Under the beam of our take-out robot, a welded bracket has to pass its load into a steel tube. Please design the piece between them, one on each side.

Datum: the middle of the tube's underside, at the bracket's inboard end. The tube is 175 wide with 9 mm corner radii, so its underside is flat only out to y 78.5. The bracket's side plate is 5 mm thick, stands at y 81 to 86 and runs from x 0 to 1,015. Its top edge is 12 mm below the tube. The tube has an M10 thread at x 1,002, y 71.

The pair carries about 1.5 kN downward near the outer end and 1.35 kN lengthwise when the carriage brakes. Nothing may stand out past y 90, and on the rear side nothing past y 86 from x 340 to 910: a junction box lies flat against the side plate there and reaches up to 5 mm below the tube. We need 1,000 a year.

The side plate stands under the tube's rounded corner, where its edge would find no flat to bear on. A bar bridges that. It is 30 mm wide, flush with the side plate's outer face at y 86, and reaches in to y 56. That leaves 22.5 mm on the flat of the tube.

The 12 mm gap sets its thickness, and it runs the plate's full 1,015 mm so the weld can spread the load. Stresses are low: even the whole 1.35 kN on one bar's 30 x 12 section is under 4 MPa.

All this is a standard flat bar in S235, sawn to length and weldable to both neighbours. Behind the junction box, its seam with the side plate is welded from inside only, so that no bead stands out past y 86. The only other feature is an 11 mm hole, 13 mm from the outer end, for the M10 screw. Having just that one hole on its centreline, the bar fits either side.

CAD program (FreeCAD, mm):

```python
"""Support bar. The origin is the middle of its underside, which lies at x 507.5, y 71 (or -71), z -12 from the brief's datum."""

import FreeCAD as App
import Part
from FreeCAD import Vector

UP = Vector(0, 0, 1)
THREADS = {3: (0.5, 3.4, 5.5, 6.5, 2.5), 4: (0.7, 4.5, 7, 8, 3), 5: (0.8, 5.5, 8.5, 9.5, 4), 6: (1, 6.6, 10, 11, 5), 8: (1.25, 9, 13, 15, 6),
           10: (1.5, 11, 16, 18, 8), 12: (1.75, 13.5, 18, 20, 10), 20: (2.5, 22, 30, 33, 17)}
PLATE_T = 12
SUPPORT_X = -110
SUPPORT_L = 1015
SUPPORT_BAR_W = 30
SUPPORT_SCREW_X = 892


def holes(shape, points, axis, d, depth):
    """Plain holes from points on a face that looks along axis."""
    return shape.cut([Part.makeCylinder(d / 2, depth, Vector(*p), -axis) for p in points])


def cleared(shape, points, axis, m, depth):
    return holes(shape, points, axis, THREADS[m][1], depth)


bar = Part.makeBox(SUPPORT_L, SUPPORT_BAR_W, PLATE_T, Vector(-SUPPORT_L / 2, -SUPPORT_BAR_W / 2, 0))
bar = cleared(bar, [(SUPPORT_SCREW_X - SUPPORT_X - SUPPORT_L / 2, 0, PLATE_T)], UP, 10, PLATE_T)

result = bar
Part.show(result)
```
